Design the part that joins a camera dome to the front of a pressure tube on an underwater crawler. Dimensions are in mm.

- Tube: 110 outside; bore 103 for the first 26, with a mouth of 106 tapering over 4.
- Dome: acrylic; its wall stands between diameters 82 and 90, on a flat brim 101 across. A ring clamps it with six M3 screws on a 109 circle.
- A bracket behind takes four M3 screws at (±61, ±7) from the axis.
- A printed disc, 87.4 across, carries the camera. It must be steadied 22 to 26 behind the dome's seat, and it enters from the tube's side.
- The camera sweeps a sphere of radius 38 centred 4 ahead of the seat.
- It must be earthed reliably through the tube.
- 1 MPa outside; fresh and salt water; 40 a year.

Sealing faces on two sides of one axis call for turning; the ears are then milled from the same 6061-T6 blank.

The sea presses the dome on with about 6.6 kN. The bore at the face is therefore only 81 mm, so metal stands under the dome's whole wall, and the brim bears on it at about 5 MPa. The camera's sweep still clears. Behind the 10 mm flange the bore opens to 88 to steady the disc, and a 6 mm funnel to 94 finds the disc as the tube slides on.

The plug is 102.8 across and 24 long. Two grooves hold 97 x 3 O-rings, squeezed by a fifth in the tube. A third groove, on their dry side, holds a contact spring for the earth. Hard anodising insulates and would cut the flange off from its earth, so this groove is masked and stays bare. The tube's designer is asked to mask the band of the bore that the spring touches, from 17 to 21 mm in from the tube's end. That band starts 1.5 mm beyond the inner O-ring's groove, so it stays dry. A face groove 1.55 deep takes a 92 x 2 O-ring under the brim.

The six screw threads lie outside that seal, so they cannot leak inward. Ears 130 mm across, with rounded roots, reach the bracket's screws.

The part in CadQuery (millimetres):

```python
"""Dome flange."""

import cadquery as cq

CLEAR = {2: 2.4, 3: 3.4, 4: 4.5, 5: 5.5, 6: 6.6, 8: 9}
PLUG_PLAY = 0.2  # of a sealed plug in its bore; hard anodising on both takes 0.08 of it
TUBE_D = 110
TUBE_LAND = 103
FLANGE_D, FLANGE_T, FLANGE_BORE, FLANGE_PLUG = 116, 10, 88, 24
FLANGE_LEAD_IN = (94, 6)  # diameter, length: finds the camera's disc as the tube slides on
FLANGE_GROOVES, FLANGE_GROOVE = (-17, -23.5), (98.2, 4)  # for O-rings 97 x 3, which are stretched on
CONTACT_AT = -29
CONTACT_GROOVE = (99.8, 2.5)  # masked from the hard anodising: the spring needs bare metal
FACE_GROOVE = (91.4, 96.8, 1.55)  # for an O-ring 92 x 2
RING_SCREW_R = 54.5
EAR_X, EAR_H, EAR_CORNER, EAR_ROOT = 65, 22, 2, 4.5  # round roots
EAR_HOLES = [(x, y) for x in (-61, 61) for y in (-7, 7)]
DOME_R = 45
DOME_WALL = 4
DOME_SEAT_D = 2 * (DOME_R - DOME_WALL) - 1  # the front flange reaches in under the whole of the dome's wall


def turned(points):
    """A round piece from the (diameter, z) corners of its half section."""
    return (
        cq.Workplane("XZ")
        .polyline([(d / 2, z) for d, z in points])
        .close()
        .revolve(360, (0, 0, 0), (0, 1, 0))
    )


def ring(d0, d1, z0, z1):
    return cq.Workplane("XY", origin=(0, 0, z0)).circle(d1 / 2).circle(d0 / 2).extrude(z1 - z0)


def groove(d0, d1, width, middle):
    return ring(d0, d1, middle - width / 2, middle + width / 2)


FLANGE_END = -FLANGE_T - FLANGE_PLUG
FLANGE_FUNNEL = [(FLANGE_BORE, FLANGE_END + FLANGE_LEAD_IN[1]), (FLANGE_LEAD_IN[0], FLANGE_END)]
DOME_FLANGE_INSIDE = [(DOME_SEAT_D + 0.6, 0), (DOME_SEAT_D, -0.3), (DOME_SEAT_D, -FLANGE_T), (FLANGE_BORE, -FLANGE_T - (FLANGE_BORE - DOME_SEAT_D) / 2), *FLANGE_FUNNEL]
PLUG_D = TUBE_LAND - PLUG_PLAY

ears = cq.Workplane("XY").rect(2 * EAR_X, EAR_H).extrude(-FLANGE_T).edges("|Z").fillet(EAR_CORNER)
plug = turned([(0, -FLANGE_T), (PLUG_D, -FLANGE_T), (PLUG_D, FLANGE_END + 1), (PLUG_D - 2, FLANGE_END), (0, FLANGE_END)])
inside = turned([(0, 0), *DOME_FLANGE_INSIDE, (0, FLANGE_END)])
screws = cq.Workplane("XY").polarArray(RING_SCREW_R, 30, 360, 6).circle(3 / 2).extrude(-FLANGE_T)
ear_holes = cq.Workplane("XY").pushPoints(EAR_HOLES).circle(CLEAR[3] / 2).extrude(-FLANGE_T)

flange = (
    cq.Workplane("XY")
    .circle(FLANGE_D / 2)
    .extrude(-FLANGE_T)
    .union(ears)
    .edges("|Z")
    .filter(lambda e: abs(e.Center().x) < FLANGE_D / 2)
    .fillet(EAR_ROOT)
    .union(plug)
    .cut(inside)
)
for z in FLANGE_GROOVES:
    flange = flange.cut(groove(FLANGE_GROOVE[0], TUBE_D, FLANGE_GROOVE[1], z))
flange = (
    flange.cut(groove(CONTACT_GROOVE[0], TUBE_D, CONTACT_GROOVE[1], CONTACT_AT))
    .cut(ring(*FACE_GROOVE[:2], -FACE_GROOVE[2], 0))
    .cut(screws)
    .cut(ear_holes)
)

result = flange
```
